Around and above a pool cleaner's axial impeller, this part guides 14 m³/h and keeps fingers off the blades. Datum is the shaft at the motor cover's top face. The impeller is 60 mm across, from 13 to 31 mm up, with a 22 mm hub; its lock nut reaches 37 mm and the shaft's end 38.5 mm. Water comes in from all sides beneath the blades, where a curb of 61.7 mm diameter stands 2.5 mm high. Four bosses, 11 mm high, for 3.5 mm screws stand 54.5 mm to each side, 22 mm ahead and 24 mm behind. An outlet elbow, 96 mm wide, sits on this part at 33 mm. The underside of its roof is only 41 to 43 mm up in front, and the sill of its rear mouth is 76 mm up, 39 mm behind the shaft. That mouth is 89 mm wide and 20 mm high, and lies bare when the cleaner's lid is open. The blades turn clockwise, seen from above, and leave the water swirling. We need 150,000 a year.

Close running needs a round, stable shroud, so shroud, guard and screw posts are one ABS moulding. The bore is 61 mm, 0.5 mm clear of the blades, with a 2 mm rounded lip where the water turns in.

Twenty-two bars stand below the lip. Their gaps are 7.0 to 7.3 mm, too narrow for the standard 12 mm test finger, and the cover's curb backs their feet.

Above the blades, twelve curved vanes take out the swirl and turn it into pressure. Their feet lean 52 degrees at the hub and 33 at the shroud, and their tops stand nearly upright. They grow to 15 mm at the shroud, but the three in front stop at 6 mm, under the elbow's low roof. A small grille covers the hub.

From above, two rings through the vanes keep fingers off the blades. With the lid open, one can reach in over the mouth's sill and down to the vanes, whose tops stand over 13 mm apart at the shroud. Without the rings, a finger would pass between them to the blades, 45 mm below the sill. The rings are 1.6 mm thick, and leave gaps of at most 5.4 mm from the hub's grille out to the shroud. A single ring would leave 8.6 mm, room for a child's finger, and the blades lie only 5 mm below its top. The two rings take a sixth of the passage, so the flow is to be measured with them in place. With level tops all round, they would shut off pockets under the leaning vanes, which no steel could leave. So under each vane they rise into it, up to 2 mm thick, and narrow downward, and the mould's lower half forms them there.

A curved wall, 2 mm thick, leads the stream over the mouth's sill instead of letting it strike a step. One slide forms its back; the rest draws straight.

CAD program (FreeCAD, mm):

```python
"""Impeller guard. x runs across, y rearward, z up; the brief's datum, the shaft at the motor cover's top face, is at (0, 58, 125)."""

import math
import FreeCAD as App
import Part
from FreeCAD import Vector

DRAFT, FINE_DRAFT = 1, 0.6  # on walls and bosses; on ribs and bars
SHUT_DRAFT = 4  # where the halves of a mould shut on each other
COVE = 1.5
CLEAR = {2.9: 3.3, 3.5: 4, 4.2: 4.8}
COVER_BOSS = 136
PUMP_AT = (0, 58)
SHROUD_D = 61
GUARD_Z = (125.3, 142, 155.5, 158)
GUARD_BARS = 22
GUARD_BAR = (2.4, 2.1)
GRILLE_R, GRILLE_Z, GRILLE_T = (6.5, 11, 17.8, 24.6), (156.8, 161), 1.6  # two rings over the hub, and two through the vanes that keep fingers off the blades
GUIDE_VANES, GUIDE_LEAN, SHROUD_LIP = 12, (52, 33), 2  # the vanes' feet lean with the swirl at root and tip; the radius of the shroud's bell mouth
GUIDE_EXIT, GUIDE_RAKE, GUIDE_T = 4, 10, (1.3, 1.4, 1.1)  # their lean at the top; their ends lean in, clear of the collar; their width at foot, middle and top
GUIDE_TOP, GUIDE_LOW_TOP = 172, 163  # they grow so high toward the shroud, and under the duct's low front
FAIRING_X, FAIRING_Y, FAIRING_R, FAIRING_T = 45.5, (88.8, 96.4), 7, 2  # a curved wall that leads the stream round the duct's sill
GUARD_SCREWS = [(s * 54.5, y) for s in (-1, 1) for y in (36, 82)]
ELBOW_X = 48
ELBOW_MOUTH = (44.6, 200.6, 220.8)
ELBOW_SIDE = [(23.5, 158), (23.7, 167.5), (37.6, 170.5, 1), (38.3, 194.5, 8), (60.5, 197.5, 1), (68.3, 213.3, 6), (76.9, 219.7, 6), (98.2, 224), (99.4, 158)]

ORIGIN, X_AXIS, Z_AXIS = Vector(0, 0, 0), Vector(1, 0, 0), Vector(0, 0, 1)


def lean(height, degrees=DRAFT):
    return abs(height) * math.tan(math.radians(degrees))


def polar(r, degrees, centre=(0, 0)):
    return centre[0] + r * math.cos(math.radians(degrees)), centre[1] + r * math.sin(math.radians(degrees))


def oblong(x0, x1, y0, y1, r=0):
    return [(x0, y0, r), (x1, y0, r), (x1, y1, r), (x0, y1, r)]


def outline(corners, inset=0.0, z=0.0):
    """A closed wire through corners (x, y, radius), moved inward by inset."""
    spots = [Vector(p[0], p[1], z) for p in corners]
    turn = math.copysign(1, sum(a.cross(b).z for a, b in zip(spots, spots[1:] + spots[:1])))
    arcs = []
    for k, corner in enumerate(corners):
        a, b = (spots[k] - spots[k - 1]).normalize(), (spots[(k + 1) % len(spots)] - spots[k]).normalize()
        na, nb = Vector(-a.y, a.x, 0) * turn, Vector(-b.y, b.x, 0) * turn
        tip = spots[k] + (na + nb) * (inset / (1 + na.dot(nb)))
        if len(corner) < 3 or not corner[2]:
            arcs.append([tip])
            continue
        r = max(corner[2] - inset * math.copysign(1, a.cross(b).z * turn), 0.3)
        half = math.acos(a.dot(b)) / 2
        arcs.append([tip - a * (r * math.tan(half)), tip + (b - a).normalize() * (r / math.cos(half) - r), tip + b * (r * math.tan(half))])
    edges = []
    for arc, after in zip(arcs, arcs[1:] + arcs[:1]):
        if len(arc) == 3:
            edges.append(Part.Arc(*arc).toShape())
        edges.append(Part.makeLine(arc[-1], after[0]))
    return Part.Wire(edges)


def drafted(corners, z0, z1, draft=DRAFT):
    """A prism with that plan at z0, which narrows toward z1 by the draft."""
    if not draft:
        return Part.Face(outline(corners, 0, z0)).extrude(Vector(0, 0, z1 - z0))
    return Part.makeLoft([outline(corners, 0, z0), outline(corners, lean(z1 - z0, draft), z1)], True, True)


def post(d, z0, z1, draft=DRAFT):
    """A round boss or core pin, d across at z0, which narrows toward z1 by the draft."""
    return Part.makeCone(d / 2, d / 2 - lean(z1 - z0, draft), abs(z1 - z0), Vector(0, 0, z0), Vector(0, 0, z1 - z0))


def across(side_view, x0, x1):
    """A side view (y, z, radius), drawn out along x."""
    return drafted(side_view, x0, x1, 0).rotated(ORIGIN, Vector(1, 1, 1), 120)


def turned(profile):
    """A half section (r, z, radius), revolved about z."""
    return Part.Face(outline(profile)).rotated(ORIGIN, X_AXIS, 90).revolve(ORIGIN, Z_AXIS, 360)


def rib(a, b, t, z0, z1):
    """A drafted rib from a to b in plan, t thick at its root z0."""
    length, angle = math.dist(a, b), math.degrees(math.atan2(b[1] - a[1], b[0] - a[0]))
    return drafted(oblong(0, length, -t / 2, t / 2), z0, z1, FINE_DRAFT).rotated(ORIGIN, Z_AXIS, angle).translated(Vector(a[0], a[1], 0))


def path(spots):
    """A closed wire: a pair of points starts an arc through the second, a single point a line."""
    edges = []
    for spot, after in zip(spots, spots[1:] + spots[:1]):
        curved = len(spot) == 2 and (spot[1] - spot[0]).cross(after[0] - spot[0]).Length > 1e-3
        edges.append(Part.Arc(*spot, after[0]).toShape() if curved else Part.makeLine(spot[0], after[0]))
    return Part.Wire(edges)


def placed(shapes, *spots):
    """Copies of the shapes at each spot (x, y)."""
    return [shape.translated(Vector(x, y, 0)) for x, y in spots for shape in shapes]


def ring_of(shape, count, start):
    """Copies of a shape, evenly turned about z from the start angle."""
    return [shape.rotated(ORIGIN, Z_AXIS, start + k * 360 / count) for k in range(count)]


def elbow_foot(z0, z1):
    """The outline that guard and duct share, with an ear for each screw."""
    plate = drafted(oblong(-ELBOW_X, ELBOW_X, ELBOW_SIDE[0][0], ELBOW_SIDE[-1][0]), z0, z1, 0)
    ears = [drafted(oblong(*sorted((x + math.copysign(5, x), math.copysign(ELBOW_X - 5, x))), y - 5, y + 5, 3), z0, z1, 0) for x, y in GUARD_SCREWS]
    return plate.multiFuse(ears).removeSplitter()


def vane_section(x, top, swirl, under):
    """A guide vane's section at x: an arc that leans with the swirl at its foot, and stands nearly upright at its top."""
    z, high = GRILLE_Z[0], top - GRILLE_Z[0]
    foot, bow, head = [Vector(0, *polar(1, 180 + angle)) for angle in (swirl, (swirl + GUIDE_EXIT) / 2, GUIDE_EXIT)]
    middle = [Vector(x, 0, top) + (at - head) * (high / (head - foot).z) for at in (foot, bow, head)]
    back, face = [[at + Vector(-lean(at.z - z, GUIDE_RAKE), s * t / 2, 0) for at, t in zip(middle, GUIDE_T)] for s in (-1, 1)]
    behind = [[back[2]], [Vector(x, back[2].y - lean(high, SHUT_DRAFT), z)]] if under else [[back[2], back[1]], [back[0]]]
    return path([face[:2], face[2:], *behind])


def guide_vanes(under=False):
    """The vanes between the hub's grille and the shroud's collar; with under, all that lies under their upper faces, flaring as the mould's steel does."""
    root, vanes = vane_section(GRILLE_R[1] + 0.2, GRILLE_Z[1], GUIDE_LEAN[0], under), []
    for angle in range(0, 360, 360 // GUIDE_VANES):
        low = polar(SHROUD_D / 2, angle, PUMP_AT)[1] < ELBOW_SIDE[2][0]
        tip = vane_section(SHROUD_D / 2 + 0.6, GUIDE_LOW_TOP if low else GUIDE_TOP, GUIDE_LEAN[1], under)
        vanes.append(Part.makeLoft([root, tip], True, True).rotated(ORIGIN, Z_AXIS, angle))
    return vanes


def fairing(end, wall=0.0):
    """All that lies behind the fairing's face as far as y = end, or behind its back with wall."""
    y, foot, sill = FAIRING_Y[0] + wall, GUARD_Z[3], ELBOW_MOUTH[1] - wall
    return across([(y, foot), (end, foot), (end, sill + lean(end - FAIRING_Y[1])), (y + lean(sill - foot, FINE_DRAFT), sill - lean(FAIRING_R), FAIRING_R - wall)], -ELBOW_X, ELBOW_X)


foot, lip, under, top = GUARD_Z
bore = SHROUD_D / 2
guard = elbow_foot(under, top)
wall = fairing(FAIRING_Y[1]).common(drafted(oblong(-FAIRING_X, FAIRING_X, 0, 120), top, 210)).cut(fairing(110, FAIRING_T))
guard = guard.fuse(wall).removeSplitter()

r = bore + 3.15
shroud = turned([(0, top), (r + 3, top), (r + 3, under), (r, under, COVE), (r - lean(under - lip), lip), (0, lip)])
shroud = shroud.common(drafted(oblong(-ELBOW_X, ELBOW_X, ELBOW_SIDE[0][0] - PUMP_AT[1], ELBOW_X), top, lip, FINE_DRAFT))
guard = guard.multiFuse(placed([shroud], PUMP_AT)).removeSplitter()
collar = post(SHROUD_D + 2 * GRILLE_T + 0.2, top, GRILLE_Z[1])  # a collar holds the vanes
guard = guard.multiFuse(placed([collar], PUMP_AT)).removeSplitter()
throat = turned([(0, GRILLE_Z[1]), (bore + 0.1, GRILLE_Z[1]), (bore, GRILLE_Z[0]), (bore + 0.25, lip, SHROUD_LIP), (r, lip), (0, foot)])
guard = guard.cut(placed([throat], PUMP_AT)[0])

bar = drafted(oblong(bore + 0.4, bore + 0.4 + GUARD_BAR[0], -GUARD_BAR[1] / 2, GUARD_BAR[1] / 2, 0.9), lip + SHROUD_LIP, foot, FINE_DRAFT)
guard = guard.multiFuse(placed(ring_of(bar, GUARD_BARS, 180 / GUARD_BARS), PUMP_AT))
rings = [post(2 * r + GRILLE_T, *GRILLE_Z).cut(post(2 * r - GRILLE_T, *GRILLE_Z, -DRAFT)) for r in GRILLE_R]  # a grille over hub and blades
guard = guard.multiFuse(placed(rings, PUMP_AT))
spoke = rib((GRILLE_R[0], 0), (GRILLE_R[1], 0), GRILLE_T, *GRILLE_Z)
guard = guard.multiFuse(placed(ring_of(spoke, 4, 45), PUMP_AT)).removeSplitter()
guard = guard.multiFuse(placed(guide_vanes(), PUMP_AT)).removeSplitter()
shades = [shade.rotated(ORIGIN, Z_AXIS, -0.5).translated(Vector(0, 0, -0.3)) for shade in guide_vanes(under=True)]  # shifted a little, to end inside the vane
for r in GRILLE_R[2:]:  # under each vane the outer rings rise into it, and their draft turns over
    web = post(2 * r + GRILLE_T + 0.1, GRILLE_Z[0], GUIDE_TOP, -FINE_DRAFT).cut(post(2 * r - GRILLE_T - 0.1, GRILLE_Z[0], GUIDE_TOP, FINE_DRAFT))
    guard = guard.multiFuse(placed([web.common(shade) for shade in shades], PUMP_AT)).removeSplitter()

guard = guard.multiFuse(placed([post(8.4, under, COVER_BOSS)], *GUARD_SCREWS)).removeSplitter()
for hole in placed([post(CLEAR[3.5], COVER_BOSS, top, -DRAFT)], *GUARD_SCREWS):
    guard = guard.cut(hole)

result = guard
Part.show(result)
```
